The battery of our walking robot hangs under the body and must come out without tools. You are designing its carrier. Datum: the pack's centre, front toward −y.

- Pack: 46 × 140 × 28 mm, 370 g, with 3 mm of foam below and at each end. Two hook-and-loop straps, 20 mm wide, hold it at y = ±40. A knock can drive it endwise with 30 N.
- A thin lead hangs down from the pack's front end.
- Hangers at (±35, −80) and (±35, 0): shoulder screws with a 4 mm shoulder, 2.5 mm long, and a 6 mm head. M3 thumb screws at (±35, 80).
- The body's opening above is 56 mm wide, from y = −91 to 79. Its two front corners are cut off by 13 × 13 mm.
- At the rear, stay within 20 mm above the carrier's underside; switch wiring is there.
- Leave a driver's way for 5.5 mm heads at (±35, ±40).

We build 500 a year.

To come off by hand, the plate slides. Its four keyholes are 4.3 mm wide and open to 7 mm, 7 mm behind each stud. Undo the thumb screws, push the plate 7 mm forward, and the 6 mm heads drop through. The plate is 2 mm thick, which leaves 0.5 mm under them.

Straps alone could let the pack creep endwise, so a stop is bent up at each end, 36 mm wide and 18 mm high. Their inner faces are 146 mm apart: the pack plus its foam. A 30 N knock at 9.5 mm above the plate puts 30 × 9.5 / 24 = 12 MPa in the bend, which is little for our sheet, aluminium 5052-H32, that yields at about 160 MPa or more.

The floor is 82 × 170 mm. The blank is cut by laser and bent twice on a brake. The notch that frees each stop has a relief at both ends of the bend. The front notch also lets the thin lead hang through. Strap slots are 3 × 22 mm, and 6 mm holes pass the driver.

CAD program (build123d, mm):

```python
"""Battery plate. x and y run from the pack's centre; z = 0 is the plate's underside, 19 mm below that centre."""

from build123d import *

THUMB_CLEAR = 3.5
BRACKET_T, BEND_R = 1.5, 1.5
PLATE_T = 2
TRAY_X, TRAY_Y = 35, 80
TRAY_STUDS, TRAY_LOCKS = ([(s * TRAY_X, y) for s in (1, -1) for y in rows] for rows in ((-TRAY_Y, 0), (TRAY_Y,)))
KEYHOLE_D, KEYHOLE_W, KEYHOLE_SLIDE = 7, 4.3, 7  # the battery plate slides forward to come off its studs
DECK_ACCESS, DECK_ACCESS_D = [(s * TRAY_X, y) for s in (1, -1) for y in (-40, 40)], 6  # driver's way to the deck screws
TRAY, TRAY_CUT = (82, 170), 3
BATTERY = (46, 140, 28)
PAD = (46, 130, 3)
STOP_W, STOP_H, STOP_R, STOP_CORNER, STOP_RELIEF = 36, 18, 2, 3, 2  # a tab is bent up from the battery plate at each end of the pack
STOP_PAD = (STOP_W, STOP_H - PLATE_T - PAD[2], PAD[2])
STOP_Y = BATTERY[1] / 2 + STOP_PAD[2]  # the tabs' inner faces
STOP_BEND = STOP_Y - STOP_R
STRAP_Y = 40
STRAP_SLOT = (3, 22)


def corners(w, h):
    return [(a * w / 2, b * h / 2) for a in (1, -1) for b in (1, -1)]


def mirrored(points):
    return [(s * x, y) for x, y in points for s in (1, -1)]


def at(x, y, turn=0):
    return Pos(x, y) * Rot(0, 0, turn)


def cut_rectangle(width, height, cut):
    with BuildSketch() as shape:
        Rectangle(width, height)
        chamfer(shape.vertices(), cut)
    return shape.sketch


def tray_floor():
    """The flat of the battery plate between the bends of its two stops."""
    with BuildSketch() as floor:
        add(cut_rectangle(*TRAY, TRAY_CUT))
        with Locations(*[at(0, 0, turn) * Pos(0, STOP_BEND) for turn in (0, 180)]):  # notches for the stops, with a relief at each end of the bend
            Rectangle(STOP_W + 2 * STOP_RELIEF, STOP_H, align=(Align.CENTER, Align.MIN), mode=Mode.SUBTRACT)
            with Locations(*mirrored([((STOP_W + STOP_RELIEF) / 2, 0)])):
                SlotOverall(2 * STOP_RELIEF, STOP_RELIEF, rotation=90, mode=Mode.SUBTRACT)
        with Locations(*TRAY_STUDS):  # keyholes
            with Locations((0, KEYHOLE_SLIDE / 2)):
                SlotCenterToCenter(KEYHOLE_SLIDE, KEYHOLE_W, rotation=90, mode=Mode.SUBTRACT)
            with Locations((0, KEYHOLE_SLIDE)):
                Circle(KEYHOLE_D / 2, mode=Mode.SUBTRACT)
        with Locations(*TRAY_LOCKS):
            Circle(THUMB_CLEAR / 2, mode=Mode.SUBTRACT)
        with Locations(*DECK_ACCESS):
            Circle(DECK_ACCESS_D / 2, mode=Mode.SUBTRACT)
        with Locations(*corners(BATTERY[0] + STRAP_SLOT[0], 2 * STRAP_Y)):
            RectangleRounded(*STRAP_SLOT, 0.8, mode=Mode.SUBTRACT)
    return floor.sketch


def bend_pair(span, height, thickness=BRACKET_T, radius=BEND_R):
    """Section of two bends that rise from a web, span apart outside, each with its flange up to height."""
    outside = radius + thickness
    with BuildSketch() as section:
        with Locations((0, height + outside)):
            RectangleRounded(span, 2 * (height + outside), outside)
            RectangleRounded(span - 2 * thickness, 2 * (height + radius), radius, mode=Mode.SUBTRACT)
        Rectangle(span, 2 * height, mode=Mode.INTERSECT)
        Rectangle(span - 2 * outside, 2 * height, mode=Mode.SUBTRACT)
    return section.sketch


with BuildPart() as plate:
    extrude(tray_floor(), PLATE_T)
    extrude(Plane.YZ * bend_pair(2 * (STOP_Y + PLATE_T), STOP_H, PLATE_T, STOP_R), STOP_W / 2, both=True)
    fillet(plate.edges().filter_by(Axis.Y).group_by(Axis.Z)[-1], STOP_CORNER)

result = plate.part
```
